Where two links of a welding robot meet, sixteen countersunk screw heads lie round the seam. We need a ring that hides them and keeps dust and splashes out.

Take z = 0 in the middle of the seam. The ring sits on a cylinder 121 mm across, from a shoulder at z = −6.5 to the lip's open end at z = 6.5. The other link's face is at z = 7. Both links are about 124 mm across, and the ring should lie flush with them.

One robot has three such seams. In two of them the far face turns, at up to 120°/s; the third stands still. The ring goes on after the screws, over a 124 mm link, and comes off again for service. At the two turning seams that link has a side branch, also about 124 mm across, whose end stands 78.5 mm from the ring's axis. It carries no load. Expect oil mist, grinding dust and some spatter. We need 1,500 a year.

The ring must stretch over the link, grip its seat and rub on a moving face, so it is moulded rubber. NBR bears the oil.

The free bore is 119.4 mm on a 121 mm seat. That 1.3 % of stretch holds the ring without glue, and passing over the 124 mm link takes only about 4 %, so it can be rolled on and off. At the two turning seams it must also pass the link's branch. Round link and branch together it is about 473 mm, against 375 mm round the free bore: a stretch of 26 %, which NBR bears for a moment. The program draws the ring as moulded, so its outside is under size too, at 122.4 mm. The wall is then 1.5 mm, as deep as the groove, and fitted it lies flush at 124 mm. Moulded with an outside of 124 mm, the wall would be 2.3 mm. The ring would stand almost 0.8 mm proud all round, with its lip on the very edge of the far face.

A solid edge pressed on the turning face would drag. On the seat the body therefore stops at z = 6.2, and a lip 0.5 mm wide at its root and 1 mm high leans on at 45°. Its tip reaches z = 7.2, which gives 0.2 mm of squeeze against the face. The stretch shortens the ring by about 0.1 mm, which would take half of that squeeze. The ring is therefore moulded 0.1 mm longer, with its tip at z = 7.3. The lip bends easily, so it follows small errors in the gap. The same ring serves the seam that stands still.

The part in CadQuery (millimetres):

```python
"""Shoulder seam ring. Hides the seam's screws; its lip lies on the other link, and wipes it where the seam turns."""

import cadquery as cq

SEAM_GAP = 0.5  # between a socket's end and the face that turns over it
RING_THICK, RING_STRETCH, RING_SHRINK = 1.5, 0.8, 0.1  # a ring is moulded so much under its fitted radius, and so much longer, as the stretch shortens it
WIPER_L, WIPER_T, WIPER_SQUEEZE = 1.0, 0.5, 0.2  # the ring's thin lip, at 45 degrees to the face that turns
EDGE = 0.3

d, ring = 124, 13
r = d / 2
lip_r = r - RING_THICK
face_z = ring / 2 + SEAM_GAP

# As moulded; stretched on its seat, the ring lies flush with the links.
inner, outer, tip = lip_r - RING_STRETCH, r - RING_STRETCH, face_z + WIPER_SQUEEZE + RING_SHRINK
root, back = tip - WIPER_L, outer - WIPER_T

result = (
    cq.Workplane("XZ")
    .polyline([
        (inner, -ring / 2),
        (outer - EDGE, -ring / 2),
        (outer, -ring / 2 + EDGE),
        (outer, root),
        (outer - WIPER_L, tip),
        (back - WIPER_L, tip),
        (back, root),
        (inner, root),
    ])
    .close()
    .revolve(360, (0, 0, 0), (0, 1, 0))
)
```
